Design the hood over a robot's forearm: 600 a year, dry halls, in full view, taken off for service. Datum: elbow axis at the seam, x forward, z up.

Forearm rim: radius 53.5 round the elbow, 48.5 round the tool shaft at x 266, joined by tangents. A lip 10 high stands 2.7 inside it. M4 threads at z 5: both sides at x 20, 125 and 230, and behind at ±140°.

Connection plate: upper face z 170.5, M4 at x 86, y ±27 and x −35, y ±22. Its fittings stand up within x −34 to 73, y ±24.

Inside: 40 mm square motors at x 92 and 206, up to z 129, each shifted 4 mm for tension. Round the shaft a fixed hood, 48 across, ends at z 71; belts run below it. The shaft's 36 mm collar passes in and out from above.

Fingers must not reach the belts.

This is a large thin shell with one awkward feature, the finger guard. Moulded in ABS, shell and guard are one piece; a vacuum-formed shell would need the guard glued in.

The roof is 173 mm high over the connection plate, then falls at 23.5° to 118.5 mm at the nose. That slope still clears the front motor at its most forward setting.

The shaft's opening is 50 mm, 7 mm clear of the collar all round. From the roof a skirt of 57 mm bore hangs down to z 63, so it overlaps the fixed hood by 8 mm with a gap of 4.5 mm, and closes the way to the belts.

Walls are 2.5 mm and sit outside the forearm's lip. Walls and skirt draft 0.5° along z, so a plain two-part tool does it. The eight side holes are drilled afterwards, which saves slides. The outside is painted.

CAD program (CadQuery, mm):

```python
"""Cover."""

import math
import cadquery as cq

OUTER_ARM = 266
CLEAR = {2.5: 2.9, 3: 3.4, 4: 4.5, 5: 5.5, 6: 6.6, 8: 9, 10: 11}
REAR_R = 53.5
NOSE_R = 48.5
SEAM_Z = 47
SIDE_SCREW_XS, REAR_SCREW_ANGLE, SIDE_SCREW_Z = (20, 125, 230), 140, 52
COVER_H, COVER_NOSE_H, CREASE_X, COVER_SLOPE, COVER_BLEND, COVER_EDGE = 173, 118.5, 140, 23.5, 150, 1.5
COVER_WALL, COVER_DRAFT = 2.5, 0.5
SKIRT_BORE, SKIRT_TIP, SKIRT_Z = 57, 1.2, 110  # keeps fingers from the belts
QUILL_OPENING, TOP_WINDOW_FROM, TOP_WINDOW_TO, TOP_WINDOW_W = 50, -37, 79, 52
TOP_SCREWS = [(86, -27), (86, 27), (-35, -22), (-35, 22)]


def tan(degrees):
    return math.tan(math.radians(degrees))


def polar(r, degrees):
    return r * math.cos(math.radians(degrees)), r * math.sin(math.radians(degrees))


def teardrop(x0, r0, x1, r1, z=0):
    """Two circles on the x axis with their tangents."""
    a = math.degrees(math.acos((r0 - r1) / (x1 - x0)))
    (u0, v0), (u1, v1) = polar(r0, a), polar(r1, a)
    return (
        cq.Workplane("XY", origin=(0, 0, z))
        .moveTo(x0 + u0, v0)
        .threePointArc((x0 - r0, 0), (x0 + u0, -v0))
        .lineTo(x1 + u1, -v1)
        .threePointArc((x1 + r1, 0), (x1 + u1, v1))
        .close()
        .val()
    )


def forearm_plan(inset, z):
    return teardrop(0, REAR_R - inset, OUTER_ARM, NOSE_R - inset, z)


def half_width(x):
    lean = math.asin((REAR_R - NOSE_R) / OUTER_ARM)
    return REAR_R / math.cos(lean) - x * math.tan(lean)


def facing(point, angle):
    """A place on an upright face whose normal points at that angle."""
    return cq.Plane(origin=point, xDir=(0, 0, -1), normal=(*polar(1, angle), 0))


def side_screws():
    """The cover's screws, on the forearm's outline."""
    square = math.degrees(math.acos((REAR_R - NOSE_R) / OUTER_ARM))
    z = SIDE_SCREW_Z - SEAM_Z
    sides = [facing((x, s * half_width(x), z), s * square) for s in (-1, 1) for x in SIDE_SCREW_XS]
    return sides + [facing((*polar(REAR_R, s * REAR_SCREW_ANGLE), z), s * REAR_SCREW_ANGLE) for s in (-1, 1)]


def cover_body(wall):
    """The cover's outside, or with its wall the room in it; z = 0 is the seam."""
    high, low = COVER_H - wall, COVER_NOSE_H - wall
    crease = CREASE_X - wall * tan(COVER_SLOPE / 2)
    valley = crease + (high - low) / tan(COVER_SLOPE)
    plans = [forearm_plan(wall, 0), forearm_plan(wall + (COVER_H + 1) * tan(COVER_DRAFT), COVER_H + 1)]
    side = (
        cq.Sketch()
        .polygon([
            (-2 * REAR_R, -1), (2 * OUTER_ARM, -1), (2 * OUTER_ARM, low), (valley, low),
            (crease, high), (-2 * REAR_R, high), (-2 * REAR_R, -1),
        ])
        .vertices(cq.selectors.NearestToPointSelector((valley, low, 0)))
        .fillet(COVER_BLEND + wall)
        .reset()
        .vertices(cq.selectors.NearestToPointSelector((crease, high, 0)))
        .fillet(2 * COVER_WALL - wall)
        .reset()
    )
    profile = cq.Workplane("XZ").placeSketch(side).extrude(2 * REAR_R, both=True)
    body = cq.Workplane(obj=cq.Solid.makeLoft(plans, True)).intersect(profile)
    # the roof's rim, without the lines across it
    return (
        body.faces()
        .filter(lambda f: f.normalAt().z > 0.5)
        .edges()
        .filter(lambda e: abs(e.positionAt(0.5).y) > 1 or e.geomType() != "LINE")
        .fillet(COVER_EDGE if not wall else COVER_EDGE / 2)
    )


def cover_room():
    """The cover's inside, with the skirt that hangs round the quill's opening."""
    r, low, high = SKIRT_BORE / 2, SKIRT_Z - SEAM_Z, COVER_H
    lean = (high - low) * tan(COVER_DRAFT)
    skirt = (
        cq.Workplane("XZ", origin=(OUTER_ARM, 0, 0))
        .polyline([(r, low), (r + SKIRT_TIP, low), (r + SKIRT_TIP + lean, high), (r - lean, high)])
        .close()
        .revolve(360, (0, 0, 0), (0, 1, 0))
    )
    reach = r + SKIRT_TIP + 5
    # where the skirt meets the roof
    root = cq.selectors.BoxSelector(
        (OUTER_ARM - reach, -reach, low + 1), (OUTER_ARM + reach, reach, high), boundingbox=True
    )
    return cover_body(COVER_WALL).cut(skirt).edges(root).fillet(COVER_EDGE / 2)


def cover_openings():
    window = (
        cq.Workplane("XY")
        .moveTo((TOP_WINDOW_FROM + TOP_WINDOW_TO) / 2, 0)
        .rect(TOP_WINDOW_TO - TOP_WINDOW_FROM, TOP_WINDOW_W)
        .extrude(COVER_H + 1)
        .edges("|Z and >X")
        .fillet(3)
        .edges("|Z and <X")
        .fillet(TOP_WINDOW_W / 2 - 2)
    )
    quill = cq.Workplane("XY").moveTo(OUTER_ARM, 0).circle(QUILL_OPENING / 2).extrude(COVER_H + 1)
    screws = cq.Workplane("XY").pushPoints(TOP_SCREWS).circle(CLEAR[4] / 2).extrude(COVER_H + 1)
    return window.union(quill).union(screws)


cover = cover_body(0).cut(cover_room()).cut(cover_openings())
for place in side_screws():
    cover = cover.cut(cq.Workplane(place).circle(CLEAR[4] / 2).extrude(-2 * COVER_WALL))

result = cover
```
